The exhaust of a small vacuum pump, 0.6 l/min at about 10 mbar, must pass a fine filter before it reaches a cleanroom. This is the lower half of the capsule, which is sealed for life and replaced whole.

- Filter medium: 26.4 x 11.4 mm with round ends, 1 mm thick. Its rim must be clamped all round so that no air slips past.
- Lid: 29 x 14 mm with round ends, permanently joined on top. Its tongue reaches 1.2 mm down and stands 1.3 mm in from the outline. Its inlet barb stands 10.5 mm off centre on the long axis, in line with the pump's hose.
- Rubber boot below: a blind round socket, 11.5 mm across and 7.7 mm deep, which holds and seals the capsule. Air leaves through a 2 mm side passage, 4.5 mm below the socket's mouth. It meets the socket's wall at about 43 degrees to the capsule's long axis, seen from the socket's centre, and counter-clockwise as seen from the lid. The core that forms it leaves a second 2 mm hole in the wall, at the same height and 43 degrees clockwise from the same end of the axis. The spout must shut that hole.

The capsule lies across a round housing of 15.4 mm radius, its centre 2.5 mm off the housing's axis. The pump's hose settles which way round the capsule goes in, but fitters should be able to join cup and lid either way round. Volume: 2,000 a year, plus spares.

Polycarbonate moulds accurately and welds well to a lid of the same plastic, so the capsule needs no glue near the clean side.

The cup matches the lid at 29 x 14 mm and is 4.6 mm high without its spout, with 1.2 mm walls. Inside, a ledge lies 2.7 mm above the underside. The lid's 1.2 mm tongue then leaves 0.7 mm for the 1 mm medium and squeezes its rim by 30%. About 200 mm² stays open, so the air crosses at 5 cm/s.

A spout 12 mm across and 7.5 mm long plugs into the boot. The 11.5 mm socket stretches over it and seals without a clip. The socket is blind, so air has to leave sideways. A slot 3.4 mm wide crosses the spout's end at 45 degrees and opens on both sides. One opening always faces the passage, whichever way round the cup is joined to its lid, and the whole wall between the openings shuts the core's hole. The slot runs 4.3 mm up from the end, past the passage, and leaves the spout's root whole as a seal.

One core forms the inside and the bore; the cavity forms the slot.

CAD program (build123d, mm):

```python
"""Filter cup."""

from math import radians, tan
from build123d import *

DRAFT = 1
LONG_DRAFT = 0.6  # on long cores and ribs
MOTOR_D = 12
FILTER_L = 29
FILTER_W = 14
FILTER_WALL = 1.2
SPOUT_BORE = 8.8
FILTER_LEDGE = 2.7
FILTER_H = 4.6
SPOUT_L = 7.5


def turned(*outline):
    """A body of revolution about Z from (radius, height) corners."""
    with BuildPart() as body:
        with BuildSketch(Plane.XZ):
            Polygon(*outline, align=None)
        revolve(axis=Axis.Z)
    return body.part


def pin(d, start, end, draft=LONG_DRAFT):
    """A round pin on Z, d across at start, that narrows toward end."""
    return turned((0, start), (d / 2, start), (d / 2 - abs(end - start) * tan(radians(draft)), end), (0, end))


def filter_outline(inset):
    with BuildSketch() as outline:
        SlotOverall(FILTER_L - 2 * inset, FILTER_W - 2 * inset)
    return outline.sketch


with BuildPart() as cup:
    for inset, floor in ((0, 0), (FILTER_WALL, FILTER_LEDGE), (2 * FILTER_WALL, FILTER_WALL)):
        with BuildSketch(Plane.XY.offset(FILTER_H)):
            add(filter_outline(inset))
        extrude(amount=floor - FILTER_H, taper=DRAFT, mode=Mode.SUBTRACT if inset else Mode.ADD)
    add(pin(MOTOR_D, 0, -SPOUT_L))
    add(pin(SPOUT_BORE, FILTER_WALL, -SPOUT_L), mode=Mode.SUBTRACT)
    with BuildSketch(Plane.XY.offset(-SPOUT_L)):  # a slot opens on the boot's passage, either way round
        Rectangle(2 * MOTOR_D, 3.4, rotation=45)
    extrude(amount=SPOUT_L - 3.2, taper=3, mode=Mode.SUBTRACT)

result = cup.part
```
